- Keeps fingers, grit and water off a small toothed belt drive at the end of a brush deck.
- Datum: outer face of the 4 mm steel end plate, out = 0; motor shaft at y = 0, z = 0. The plate's lower edge is at z = −69.
- Large pulley with belt: 42 mm across, at y = 42, z = −45. Round its axis a bearing flange, 47 mm across, stands 2.5 out.
- Small pulley: 17 mm across its flanges. Pulleys and shafts reach 11.1 out; the belt runs from 4.1 to 10.1.
- Four motor screw heads, 7.6 mm across and 2.2 high, 16 mm above, below and beside the motor shaft. They shift 1 mm each way along the belt.
- A latch pivots at y = 0, z = −57, its inner face 3 out, reach 23. The cover's side stops it 10° from upright towards the cover, and after 235° the other way.
- Room: 17 mm out.
- Knocks from furniture.
- 4,000 a year.

The cover is knocked and also stops a latch, so I mould it in glass-filled nylon with 2 mm walls.

It is 14 mm high. That leaves 0.9 mm between its roof and the shaft ends. Its outline wraps two circles. The lower has a radius of 27 mm, so the inside clears the bearing flange by about 1.4 mm. The upper has 15 mm; there three of the motor's screw heads meet the rim, and slotted notches 2.6 mm deep let them shift with the motor.

One M3 screw sits in a well between the two runs of the belt, where there is free space. A second, countersunk, holds an ear near the latch. The ear is 2.5 mm thick, so the latch, 3 mm off the plate, passes over it.

The walls lean 1° for the mould and the outer edge is rounded to 3.5 mm.

The moulding alone doesn't keep grit and water out. Its rim hangs 3 mm below the end plate and leaves a slit there, 0.9 mm wide and 13 mm long; beside the screw heads the notches leave gaps of up to 2 mm. So I have both sealed with a 3 mm bead of silicone, laid along the slit and in the notches once the belt is tight and the cover is screwed on. It is the neutral-curing kind, because the acid kind attacks zinc-plated screws, and it needs a day or two to cure before the deck gets wet. Whoever tightens or changes the belt later must cut the bead and lay a new one.

CAD program (FreeCAD, mm):

```python
"""Belt cover. x points out; the end plate's outer face is at x = 264.5 and the motor shaft at y = 0, z = 99."""

import math
import FreeCAD as App
import Part
from FreeCAD import Vector

CLEARANCE = {2.9: 3.4, 3: 3.4, 3.9: 4.5, 4: 4.5, 5: 5.5, 6: 6.6, 8: 8.4}
DECK_HALF = 260.5
END_T = 4
END_X = DECK_HALF + END_T
ROLLER_Y = 42
ROLLER_Z = 54
MOTOR_Z = 99
MOTOR_HOLES = 16
BELT_ADJUST = 1
FLANGE_T = 2.5
COVER_H, COVER_R, COVER_TOP_R, COVER_SCREW, COVER_EAR = 14, 27, 15, (16.5, 81.5), (13, 42)
X = Vector(1, 0, 0)


def slab(wire, start, end):
    """The outline, drawn in the YZ plane, from start to end along x."""
    return Part.Face(wire.translated(X * start)).extrude(X * (end - start))


def rod(at, way, diameter, length, draft=0.0):
    """A cylinder from a point along a way; with draft it widens as it goes."""
    if draft:
        return Part.makeCone(diameter / 2, diameter / 2 + length * math.tan(math.radians(draft)), length, at, way)
    return Part.makeCylinder(diameter / 2, length, at, way)


def tapered(a, ra, b, rb, start, end, draft):
    """The outline round two circles from start to end along x, narrowing as it goes."""
    inset = (end - start) * math.tan(math.radians(draft))
    base = hull_of(a, ra, b, rb).translated(X * start)
    top = hull_of(a, ra - inset, b, rb - inset).translated(X * end)
    return Part.makeLoft([base, top], True, True)


def hull_of(a, ra, b, rb):
    """The outline round two circles, in the YZ plane."""
    a, b = Vector(0, *a), Vector(0, *b)
    length = (b - a).Length
    way = (b - a) * (1 / length)
    turn = math.degrees(math.acos((ra - rb) / length))
    left = App.Rotation(X, turn).multVec(way)
    right = App.Rotation(X, -turn).multVec(way)
    return Part.Wire([
        Part.Arc(a + left * ra, a - way * ra, a + right * ra).toShape(),
        Part.LineSegment(a + right * ra, b + right * rb).toShape(),
        Part.Arc(b + right * rb, b + way * rb, b + left * rb).toShape(),
        Part.LineSegment(b + left * rb, a + left * ra).toShape(),
    ])


def one(shape):
    """The largest solid of a result."""
    return max(shape.Solids, key=lambda solid: solid.Volume)


def bore(at, way, diameter, depth, kind="plain"):
    """A plain, tapped, reamed or sunk hole; a sunk one takes an ISO 10642 head."""
    hole = rod(at, way, diameter, depth)
    if kind == "sunk":
        head = sunk_diameter(diameter)
        hole = hole.fuse(Part.makeCone(head / 2, diameter / 2, (head - diameter) / 2, at, way)).removeSplitter()
    return hole


def sunk_diameter(clearance):
    return round(2.24 * math.floor(clearance) + 0.1, 1)


MOTOR_SPOTS = [(MOTOR_HOLES * a, MOTOR_Z + MOTOR_HOLES * b) for a, b in ((1, 0), (0, 1), (-1, 0), (0, -1))]


def belt_slot(spot, diameter):
    """A slot along the belt, in which the motor is shifted to tension it."""
    way = Vector(0, ROLLER_Y, ROLLER_Z - MOTOR_Z).normalize() * BELT_ADJUST
    y, z = spot
    return hull_of((y - way.y, z - way.z), diameter / 2, (y + way.y, z + way.z), diameter / 2)


def cover_body(wall):
    end = END_X + COVER_H - wall
    body = tapered((ROLLER_Y, ROLLER_Z), COVER_R - wall, (0, MOTOR_Z), COVER_TOP_R - wall, END_X - (5 if wall else 0), end, 1)
    body = body.makeFillet(3.5 - wall, [e for e in body.Edges if e.CenterOfMass.x > end - 0.01])
    return body.cut(rod(Vector(END_X + 3 - 1.5 * wall, *COVER_SCREW), X, 6.6 + 1.6 * wall, COVER_H + 5, 1))


def cover_ear():
    return slab(hull_of(COVER_EAR, 4.6, (COVER_EAR[0] + 8, COVER_EAR[1] + 4), 6), END_X, END_X + FLANGE_T)


def motor_screw_notches():
    """Silicone seals them round the screw heads, and the slit under the end plate's lower edge."""
    return [slab(belt_slot(spot, 8.2), END_X - 1, END_X + 2.6) for spot in MOTOR_SPOTS]


cover = cover_body(0).fuse(cover_ear()).removeSplitter()
cover = cover.cut(cover_body(2))
cover = cover.cut(rod(Vector(END_X - 1, *COVER_SCREW), X, CLEARANCE[3], 5))
for tool in [*motor_screw_notches(), bore(Vector(END_X + FLANGE_T, *COVER_EAR), -X, CLEARANCE[3], FLANGE_T, "sunk")]:
    cover = cover.cut(tool)

result = one(cover.removeSplitter())
Part.show(result)
```
